Twenty magnets are glued round a servo rotor in two rows of ten, and they must stay there if the glue lets go. Please design what retains them.

The magnets' crowns lie on a diameter of 37.7 mm. Each row is 23.6 mm long and the two rows touch. The rotor's end rings stand 47.6 mm apart. The stator's bore is 39.0 mm, and every tenth between magnets and stator costs torque, yet running clearance is needed too. A magnet weighs 4.57 g, with its centre of mass about 17.1 mm from the axis. Top speed is 4000 rpm. The piece must not carry the magnets' flux. We build 20,000 rotors a year.

At 4000 rpm each magnet pulls outward with 0.00457 x 0.0171 x 419² = 14 N. Ten of them stretch a closed tube by 140 / (2π x 23.6 x 0.15) = 6 MPa at a wall of 0.15 mm. Strength therefore asks for very little, and the wall can be as thin as drawn tube allows.

I take 304 stainless because it is practically non-magnetic when annealed. Cold drawing makes it magnetic in part, and it would then carry some of the magnets' flux, so the tube must be ordered bright annealed after its last draw. Even soft, it yields only at about 200 MPa, far above the 6 MPa. I then simply cut the tube to length; no other shaping is needed.

The bore is 37.8 mm, which leaves 0.05 mm all round for the adhesive. The outside is 38.1 mm, so 0.45 mm of air remains to the stator. The length is 46.8 mm, 0.4 mm short of each end ring. The tube then never touches the rings, and only 0.2 mm of the magnets shows at each end.

CAD program (CadQuery, mm):

```python
"""Rotor sleeve."""

import cadquery as cq

SHEET_T, SHEETS = 0.35, 136  # the dies stack each pack to its height, within half a sheet; the count is nominal
STACK_L = SHEET_T * SHEETS
SLEEVE_D, SLEEVE_T, SLEEVE_SHORT = 38.1, 0.15, 0.4
outside = SLEEVE_D
inside = SLEEVE_D - 2 * SLEEVE_T
height = STACK_L - 2 * SLEEVE_SHORT

result = cq.Workplane("XY").circle(outside / 2).circle(inside / 2).extrude(height)
```
